- Sleeve over the shoulder roll drive of a small humanoid; it hides the bare housing beside the moving arm.
- Datum: the drive's mounting face, on its axis, measured backward.
- Drive: 50 mm in diameter and 52 long. Its rear cover begins at 43, and a cable plug enters the side behind 46. Cover and plug must come off with the sleeve in place.
- The bracket in front of the face has one M3 thread, 32 mm from the axis, on the side toward the trunk, 28 degrees above level.
- The arm's covers turn round the drive. Their nearest face beside it is flat, 29.5 mm from the axis. They swing from 10 degrees inside hanging, outward, to straight up.
- 60 a year, for both shoulders.

Between the 25 mm radius of the drive and the 29.5 mm of the arm's covers there is room for a thin tube only. Laser-sintered PA12 gives it a 2.25 mm wall: 50.5 mm inside, which slides over the housing, and 55 outside, 2 mm clear of the moving covers.

It is 42 mm long and so ends 1 mm before the drive's rear cover. Cover and plug stay free, and the drive's end stays bare. The nylon does keep some of the motor's heat in over that length.

One M3 screw is enough, since the housing itself centres the sleeve. The screw sits in a 3 mm thick tab that reaches out to the bracket's thread, on the trunk side where the arm's covers never pass. The outer edges at both ends are chamfered by 1 mm. Two panel outlines, on opposite sides, are cut 0.5 mm deep into the outside. Their lines are 0.8 mm wide, and about 1.3 where they run lengthwise on the curve.

The model, in FreeCAD:

```python
"""Shoulder shroud. The drive's mounting face is z = 0 and backward is -z; x points from the axis to the bracket's thread."""

import math
import FreeCAD as App
import Part
from FreeCAD import Vector

CLEARANCE = {3: 3.4}
od, ring = 50, 54  # the actuator's housing and the link's flange
tab_r = ring / 2 + 5
length, angle, width, inset = 42, 90, 21, 12  # length; its panel's angle, half width and inset
GROOVE = (0.8, 0.5)


def panel(grow):
    """The outline of a panel, right through the shroud."""
    box = Part.makeBox(80, 2 * (width + grow), length - 2 * inset + 2 * grow,
                       Vector(-40, -width - grow, inset - length - grow))
    return box.makeFillet(4 + grow, [e for e in box.Edges if e.BoundBox.XLength > 1])


bottom = Vector(0, 0, -length)
body = Part.makeCylinder(ring / 2 + 0.5, length, bottom)
body = body.makeChamfer(1, [e for e in body.Edges if isinstance(e.Curve, Part.Circle)])

# The tab narrows from a radius of 7 to one of 4 round the screw
root = od / 2 - 4
lean = math.acos((7 - 4) / (tab_r - root))


def on(x, radius, turn):
    return Vector(x + radius * math.cos(turn), radius * math.sin(turn), -3)


tab = Part.Wire([
    Part.LineSegment(on(root, 7, -lean), on(tab_r, 4, -lean)).toShape(),
    Part.Arc(on(tab_r, 4, -lean), on(tab_r, 4, 0), on(tab_r, 4, lean)).toShape(),
    Part.LineSegment(on(tab_r, 4, lean), on(root, 7, lean)).toShape(),
    Part.Arc(on(root, 7, lean), on(root, 7, math.pi), on(root, 7, -lean)).toShape(),
])
body = body.fuse(Part.Face(tab).extrude(Vector(0, 0, 3))).removeSplitter()

groove = panel(GROOVE[0]).cut(panel(0))
groove.rotate(Vector(0, 0, 0), Vector(0, 0, 1), angle)
tube = Part.makeCylinder(ring / 2 + 2, length, bottom).cut(
    Part.makeCylinder(ring / 2 + 0.5 - GROOVE[1], length, bottom))
body = body.cut(tube.common(groove))

body = body.cut(Part.makeCylinder(od / 2 + 0.25, length, bottom))
body = body.cut(Part.makeCylinder(CLEARANCE[3] / 2, 3, Vector(tab_r, 0, -3)))

result = body.removeSplitter()
Part.show(result)
```
